A robot cleaner's bumper has to be pushed out by a spring and has to report a hit on its right half. One lever does both jobs.

The origin is its pivot, with x to the right and y forward. The pivot is a fixed PC-ABS post of 6.2 mm, with 3.3 mm between its shoulder and the screw head above. The bumper's inner wall is an arc of 156.75 mm radius about x −42, y −110. It moves 4 mm rearward, then meets its own stops.

A compression spring, 3.3 mm inside and 4.5 mm outside, pushes toward +x with 8.4 N. Its moving end is at x −3, y −12. A vertical light beam stands at x −30, y −4, in a slot that is open forward and reaches from 0.3 mm below the post's shoulder to 4.7 mm above it. The beam must be dark at rest and clear once the bumper has moved 2 mm.

Indoor dust, no grease. We need 100,000 a year.

The lever rubs on the bumper and turns on a plastic post without grease, so it is moulded in acetal. The acetal is coloured with carbon black: in its natural colour it is milky, and the tail would let part of the beam through, infrared too. The lever is a flat piece 3 mm thick, which leaves 0.3 mm of play under the screw head. The bore is 6.5 mm on the 6.2 mm post.

The tip has a 3 mm radius and lies level with the pivot. Its distance follows from the bumper's arc: √(153.75² − 110²) − 42 = 65.4 mm. The spring then gives 8.4 x 12 / 65.4 = 1.5 N at the tip.

At 2 mm of bumper travel the tail, 30 mm from the pivot, moves 2 x 30 / 65.4 = 0.92 mm. Its edge therefore covers the beam by 0.92 mm at rest and clears it exactly at half travel.

A third, short arm takes the spring on a 2.8 mm pin, 2.5 mm long. The mould parts at mid-thickness, through this pin, so it needs no slide.

The part in CadQuery (millimetres):

```python
"""Right lever. Its tip bears on the bumper's right half, and its tail leaves the light barrier at half the travel. The pivot is the origin"""

import math
import cadquery as cq

RIM = 159.5  # outer radius of the bumper
DRAFT = 0.6
LEAN = math.tan(math.radians(DRAFT))
BOSS = 6.2
BUMPER_TRAVEL = 4
BUMPER_WALL = 3.2
FLANGE_Z = 19
LEVER_PIVOT, LEVER_Z, LEVER_T, LEVER_TIP_R = (42, 110), 64, 3, 3
LEVER_SPRING_X, LEVER_SPRING_Y, FLAG_X, BEAM_SCREW_Y, BEAM_AT = (25, 39), 98, 12, 95.5, 10.5


def toward(point, distance, angle):
    return point[0] + distance * math.cos(math.radians(angle)), point[1] + distance * math.sin(math.radians(angle))


def heading(a, b):
    return math.degrees(math.atan2(b[1] - a[1], b[0] - a[0]))


def band(a, b):
    """The outline of a belt drawn tight round two circles (x, y, radius)."""
    way = heading(a, b)
    leave = math.degrees(math.acos((a[2] - b[2]) / math.dist(a[:2], b[:2])))
    return (
        cq.Workplane("XY")
        .moveTo(*toward(a, a[2], way - leave))
        .lineTo(*toward(b, b[2], way - leave))
        .threePointArc(toward(b, b[2], way), toward(b, b[2], way + leave))
        .lineTo(*toward(a, a[2], way + leave))
        .threePointArc(toward(a, a[2], way + 180), toward(a, a[2], way - leave))
        .close()
    )


def bumper_inside(z):
    return RIM - BUMPER_WALL + (z - FLANGE_Z) * LEAN


LEVER_ARM = math.sqrt((bumper_inside(LEVER_Z - LEVER_T / 2) - LEVER_TIP_R) ** 2 - LEVER_PIVOT[1] ** 2) - LEVER_PIVOT[0]
LEVER_SWING = math.degrees(BUMPER_TRAVEL / LEVER_ARM)

tail = FLAG_X - LEVER_PIVOT[0]
edge = BEAM_SCREW_Y + BEAM_AT - LEVER_PIVOT[1] + tail * math.radians(LEVER_SWING) / 2
seat = (LEVER_SPRING_X[1] - LEVER_PIVOT[0], LEVER_SPRING_Y - LEVER_PIVOT[1])
lever = (
    band((0, 0, 5.6), (LEVER_ARM, 0, LEVER_TIP_R)).extrude(LEVER_T / 2, both=True)
    .union(band((0, 0, 4.4), (tail, edge + 2.5, 2.5)).extrude(LEVER_T / 2, both=True))
    .union(band((0, 0, -seat[0]), (0, seat[1] - 2.5, -seat[0])).extrude(LEVER_T / 2, both=True))
    .cut(cq.Workplane("XY").circle(BOSS / 2 + 0.15).extrude(LEVER_T, both=True))
    .union(cq.Workplane("YZ", origin=(*seat, 0)).circle(2.8 / 2).extrude(-2.5))
)

# Acetal coloured with carbon black, so that the tail stops the beam
result = lever
```
